We need the lower of two fixed discs under a small turntable. It lies on a 2.5 mm base and carries a 37 mm thrust disc, 1.5 mm thick, which has holes for the heads of your screws.

Datum: the turning axis, with angles from the +x side.

- An M3 lock nut, 5.5 mm across flats with a 2.4 mm high hexagon, sits under the thrust disc. It must not turn while the screw is driven; its insert drags with up to 0.43 N·m. Its collar continues down into a like pocket in the base.
- Two tabs hang from the turntable to 1 mm above the base. They are 5 mm wide and cover radii 8.5 to 11.3 mm, at 0 and 180 degrees.
- Two screw tips, 2.3 mm thick, hang at 14.5 mm radius on the same line.
- The turntable swings from -48 to +30 degrees, and the tabs must be stopped there. Torque at the stop is up to 266 N·mm.

Your piece must stay put on the base. 20,000 a year, used indoors.

One disc has to space, hold a nut and stop the swing. In 2.5 mm plywood, the nut's 2.4 mm hexagon lies wholly within the sheet, and a laser cuts every opening true to the same centre.

The hexagonal pocket is 5.4 mm across flats, 0.1 mm under the nut, so the nut is pushed in and keyed. Its hold against the insert's drag is to be tested.

Two windows run from 8 to 16.3 mm radius, which clears both tabs and screw tips. They are centred on -9 degrees, the middle of the swing. Their ends are cut so that a tab's side lies flat on them. At the stop each tab presses with 266 / 2 / 9.75 = 14 N, little for the wood.

The disc is 37 mm across, to match the one above, which leaves a 2.2 mm rim outside the windows. Glue holds it to the base, with four screws in 2.6 mm holes on a 26 mm circle, in the solid parts between the windows.

CAD program (CadQuery, mm):

```python
"""Spacer disc. Glued and screwed to the base."""

from math import asin, cos, degrees, radians, sin
import cadquery as cq

SWING_RANGE = (-48, 30)     # degrees, from stop to stop
PLY = 2.5           # model makers' basswood plywood
TIGHT = 0.1         # a pressed part is this much larger than its opening
SMALL_CLEAR = 2.6
SPACER_D = 37       # of the spacer disc, and of the thrust disc on whose waxed face the turntable slides
SPACER_PCD, SPACER_PAIR = 26, 34        # two pairs of screws, and the angle within a pair
WINDOW_R = (8, 16.3)        # two windows through both discs take the turntable's stop tabs and the screw tips
STOP_W = 5
NUT_AF = 5.5
NUT_POCKET = NUT_AF - TIGHT     # through spacer disc and base: the axle's nut is a push fit, keyed however deep it sits


def polar(length, angle):
    return length * cos(radians(angle)), length * sin(radians(angle))


SWING_MIDDLE, SWING_HALF = sum(SWING_RANGE) / 2, (SWING_RANGE[1] - SWING_RANGE[0]) / 2
SPACER_SCREWS = [polar(SPACER_PCD / 2, SWING_MIDDLE + spoke + side * SPACER_PAIR / 2) for spoke in (90, 270) for side in (-1, 1)]


def stop_window():
    """At each end of the swing a turntable's tab lies flat on an end of this window"""
    (inner, inner_half), (outer, outer_half) = [(r, SWING_HALF + degrees(asin(STOP_W / 2 / r))) for r in WINDOW_R]
    return (
        cq.Workplane("XY")
        .moveTo(*polar(inner, -inner_half))
        .threePointArc((inner, 0), polar(inner, inner_half))
        .lineTo(*polar(outer, outer_half))
        .threePointArc((outer, 0), polar(outer, -outer_half))
        .close()
        .extrude(PLY)
    )


window = stop_window()
nut_corners = [polar(NUT_POCKET / 2 / cos(radians(30)), angle) for angle in range(0, 360, 60)]
disc = (
    cq.Workplane("XY")
    .circle(SPACER_D / 2)
    .polyline(nut_corners)
    .close()
    .pushPoints(SPACER_SCREWS)
    .circle(SMALL_CLEAR / 2)
    .extrude(PLY)
)
for angle in (SWING_MIDDLE, SWING_MIDDLE + 180):
    disc = disc.cut(window.rotate((0, 0, 0), (0, 0, 1), angle))

result = disc
```
